- A ring that turns with a lathe spindle and stops coolant on its way to the front bearing.
- Datum: the spindle's shoulder, 120 across, against which the ring is clamped. The seat behind it is 104.
- A spacer, 116 outside, presses on the ring's other face, 12.5 behind the datum. The bearing nut's whole force passes through.
- A fixed cap surrounds it: bore 138, with an end wall 0.5 ahead of the datum. In that wall is a groove from 127 to 138 across, 3 deep.
- 4,500 rpm; purge air enters round the spindle's neck, ahead of the ring. Coolant mist, no rubbing allowed.
- 400 a year.

The ring has two jobs: pass the nut's force squarely and make the leak path long. I turn it from C45 tube and grind the faces that carry the force, because a face out of parallel would bend the shaft.

The outside is 137, which leaves 0.5 to the cap. A rim, 3 long and 4.5 thick, reaches forward into the cap's groove with 0.5 on every side, so fluid must turn back toward the nose to pass it. Two grooves in the outside, 2 x 2, break up any film that creeps along and throw it off. The bore is chamfered at both ends.

CAD program (build123d, mm):

```python
"""Front labyrinth."""

from build123d import *

EDGE = 1
NECK_END_X = -31.5
COLLAR_D = 104
FRONT_STOP_X = -19
LABYRINTH_D = 137
RIB_BORE = 128
RIB_L = 3
FINS, FIN_GROOVE = (4, 8.5), (2, 2)  # the front labyrinth's grooves: places, depth and width


def section(zero, *corners):
    """Half section of a round piece, from corners given as (diameter, station)."""
    with BuildSketch(Plane.XZ) as sketch:
        Polygon(*[(d / 2, x - zero) for d, x in corners], align=None)
    return sketch.sketch


def band(inner, outer, z, width):
    """Half section of a groove or ring that is centred on z."""
    return section(-z, (inner, -width / 2), (outer, -width / 2), (outer, width / 2), (inner, width / 2))


zero = NECK_END_X
with BuildPart() as ring:
    revolve(section(
        zero, (COLLAR_D + EDGE, zero), (RIB_BORE, zero), (RIB_BORE, zero - RIB_L), (LABYRINTH_D, zero - RIB_L),
        (LABYRINTH_D, FRONT_STOP_X - EDGE / 2), (LABYRINTH_D - EDGE, FRONT_STOP_X), (COLLAR_D + EDGE, FRONT_STOP_X),
        (COLLAR_D, FRONT_STOP_X - EDGE / 2), (COLLAR_D, zero + EDGE / 2)), Axis.Z)
    for z in FINS:
        revolve(band(LABYRINTH_D - 2 * FIN_GROOVE[0], LABYRINTH_D, z, FIN_GROOVE[1]), Axis.Z, mode=Mode.SUBTRACT)

result = ring.part
```
